Six links a year are needed for a robot whose platform stays level only if all links are equally long. Each link has a bought rod end at both ends, and their ball centres must be set 800 mm apart. From the ball's centre, a rod end's shank reaches 27 mm along the link and has a right-hand M5 thread 11 mm deep; a 2.5 mm nut locks it. The part between them takes up to 57 N in push or pull, swings constantly, and should be light and free of rust in a laboratory.

A link loaded only through ball joints sees push and pull, so a plain round bar suits it. I use bright 304 bar of 8 mm diameter, cut to 764 mm, with both ends reduced and threaded M5, one right-hand and the other left-hand.

With 9 mm screwed into each rod end, the centres stand 764 + 2 x (27 - 9) = 800 mm apart. The threads are 25 mm long, which leaves room for the lock nut and for setting the length. With right-hand threads at both ends, turning the rod would leave the length as it is, and a rod end could only go round by half turns, of 0.4 mm each, if the two eyes are to stay in line. A link could then miss 800 mm by 0.2 mm, and two links could differ by 0.4 mm, which would tilt the platform. With a left-hand thread at one end, a full turn of the rod changes the length by 2 x 0.8 = 1.6 mm while the eyes stay in line, so a sixteenth of a turn sets 0.1 mm. A groove 0.5 mm deep, turned in the bar 5 mm from the left-hand thread, tells the ends apart; the model draws both threads as plain cylinders. I ask the designer who chooses the rod ends and lock nuts to make six of the twelve of each left-hand, in the same sizes.

In push, buckling is the first limit. At 800 mm the load is π² x 193,000 x 201 / 800² = 600 N, about ten times the 57 N. The rod weighs about 290 g.

The weak spot is a knock from the side: 100 N at the middle gives 400 MPa, and the bar could stay bent. A thicker bar would resist that but add moving mass.

The part in CadQuery (millimetres):

```python
"""Forearm rod."""

import cadquery as cq

LEAD_IN = 0.5
ROD_D, ROD_L, ROD_THREAD, ROD_THREAD_L = 8, 764, 5, 25  # M5 right-hand at z = 0, M5 left-hand at z = ROD_L
MARK_IN, MARK_DEEP = 5, 0.5  # groove in the bar that marks the left-hand end

t, c = ROD_THREAD / 2, LEAD_IN
end = [(t - c, 0), (t, c), (t, ROD_THREAD_L), (ROD_D / 2, ROD_THREAD_L)]
mark_z = ROD_L - ROD_THREAD_L - MARK_IN
mark = [(ROD_D / 2, mark_z - MARK_DEEP), (ROD_D / 2 - MARK_DEEP, mark_z), (ROD_D / 2, mark_z + MARK_DEEP)]
rod = (
    cq.Workplane("XZ")
    .polyline([(0, 0), *end, *mark, *[(r, ROD_L - z) for r, z in reversed(end)], (0, ROD_L)])
    .close()
    .revolve(360, (0, 0, 0), (0, 1, 0))
)

result = rod
```
